Where a quadcopter's arm enters the body, this part passes its load into two flat plates whose facing sides lie 15.5 mm above and below the arm's axis. It is bonded round an insulating bush, 17.96 mm across and 16 mm long, that ends outward in a 21 mm flange; measured inward from that flange, the plates have M3 clearance holes at 10.5 mm, 12 mm to each side, and a 1.5 mm locking pin goes in from above at 9 mm. The foam wall leaves a pocket 24 mm wide and 23 high for the first 6 mm, then 33 x 33. A landing puts 100 N across the arm, 127.5 mm outboard of the screws; 400 blocks are needed a year.

A moment of 100 x 127.5 = 12,750 N mm has to reach plates 31 mm apart, so each plate takes 411 N and each of its two fixings 206 N. That wants real threads in metal: aluminium 6061-T6, milled from both ends.

The shape is a tube with four lugs. The tube, 21 mm outside and 18 mm inside, runs the full 16 mm and backs the bond. Only its inner 8.5 mm carries the lugs, 30 mm wide and 31 mm high overall, because the foam pocket is narrow before that. Between the lugs all four sides are notched 18 mm wide down to the tube, with 2.5 mm corners that a cutter can leave.

Each lug has an M3 thread right through its 6.5 mm height. A chamfer leads the bush in, and a 1.6 mm hole takes the pin.

CAD program (CadQuery, mm):

```python
"""Root block. Bonded to the insulating bush, pinned through it, and screwed between the two plates.

x runs inward along the arm from the rotor's axis, and z up; the inner face of the bush's flange lies at x = 117.
"""

import math

import cadquery as cq

LEAD_IN = 0.3
SNOUT_AT, SNOUT_D = 117, 21
BREAK_D = 18
BREAK_L = 16
BLOCK_HALF, BLOCK_SIDE, BLOCK_FRONT, BLOCK_BACK = 15.5, 15, 124.5, SNOUT_AT + BREAK_L
BLOCK_NOTCH, BLOCK_FILLET = 9, 2.5
BLOCK_BOLT_AT, BLOCK_BOLT_Y, BLOCK_BOLT_HOLE = 127.5, 12, 8
PIN_AT = 126
PIN_HOLE = 1.6


def lead_in(d, z, outward, along):
    """The two points of a chamfered corner at (d, z), from the face to the diameter."""
    return [(d + 2 * LEAD_IN * outward, z), (d, z + LEAD_IN * along)]


def block():
    """A tube with four lugs, seen along the arm."""
    front = cq.Workplane("YZ", origin=(BLOCK_FRONT, 0, 0))
    length = BLOCK_BACK - BLOCK_FRONT
    # centre of the notch's corner fillet, and where it meets the tube
    r = SNOUT_D / 2
    fillet_y = BLOCK_NOTCH - BLOCK_FILLET
    fillet_z = math.sqrt((r + BLOCK_FILLET) ** 2 - fillet_y**2)
    meet_y, meet_z = (c * r / (r + BLOCK_FILLET) for c in (fillet_y, fillet_z))
    notch = (
        front.moveTo(BLOCK_NOTCH, SNOUT_D)
        .lineTo(BLOCK_NOTCH, fillet_z)
        .threePointArc(
            (
                fillet_y + BLOCK_FILLET * math.cos((math.atan2(meet_z - fillet_z, meet_y - fillet_y)) / 2),
                fillet_z + BLOCK_FILLET * math.sin((math.atan2(meet_z - fillet_z, meet_y - fillet_y)) / 2),
            ),
            (meet_y, meet_z),
        )
        .threePointArc((0, r), (-meet_y, meet_z))
        .threePointArc(
            (
                -fillet_y - BLOCK_FILLET * math.cos((math.atan2(meet_z - fillet_z, meet_y - fillet_y)) / 2),
                fillet_z + BLOCK_FILLET * math.sin((math.atan2(meet_z - fillet_z, meet_y - fillet_y)) / 2),
            ),
            (-BLOCK_NOTCH, fillet_z),
        )
        .lineTo(-BLOCK_NOTCH, SNOUT_D)
        .close()
        .extrude(length)
    )
    body = front.rect(2 * BLOCK_SIDE, 2 * BLOCK_HALF).extrude(length)
    for turn in range(0, 360, 90):
        body = body.cut(notch.rotate((0, 0, 0), (1, 0, 0), turn))
    return body


snout = cq.Workplane("YZ", origin=(SNOUT_AT, 0, 0)).circle(SNOUT_D / 2).extrude(BLOCK_FRONT - SNOUT_AT)

# seat of the insulating bush
seat = (
    cq.Workplane("XY")
    .polyline([(x, d / 2) for d, x in ((0, SNOUT_AT), *lead_in(BREAK_D, SNOUT_AT, 1, 1), (BREAK_D, BLOCK_BACK), (0, BLOCK_BACK))])
    .close()
    .revolve(360, (0, 0, 0), (1, 0, 0))
)

bolts = (
    cq.Workplane("XY", origin=(0, 0, BLOCK_HALF - BLOCK_BOLT_HOLE))
    .pushPoints([(BLOCK_BOLT_AT, -BLOCK_BOLT_Y), (BLOCK_BOLT_AT, BLOCK_BOLT_Y)])
    .circle(1.5)  # M3
    .extrude(BLOCK_BOLT_HOLE)
)

pin = cq.Workplane("XY").center(PIN_AT, 0).circle(PIN_HOLE / 2).extrude(BLOCK_HALF)

result = block().union(snout).cut(seat).cut(bolts).cut(bolts.mirror("XY")).cut(pin)
```
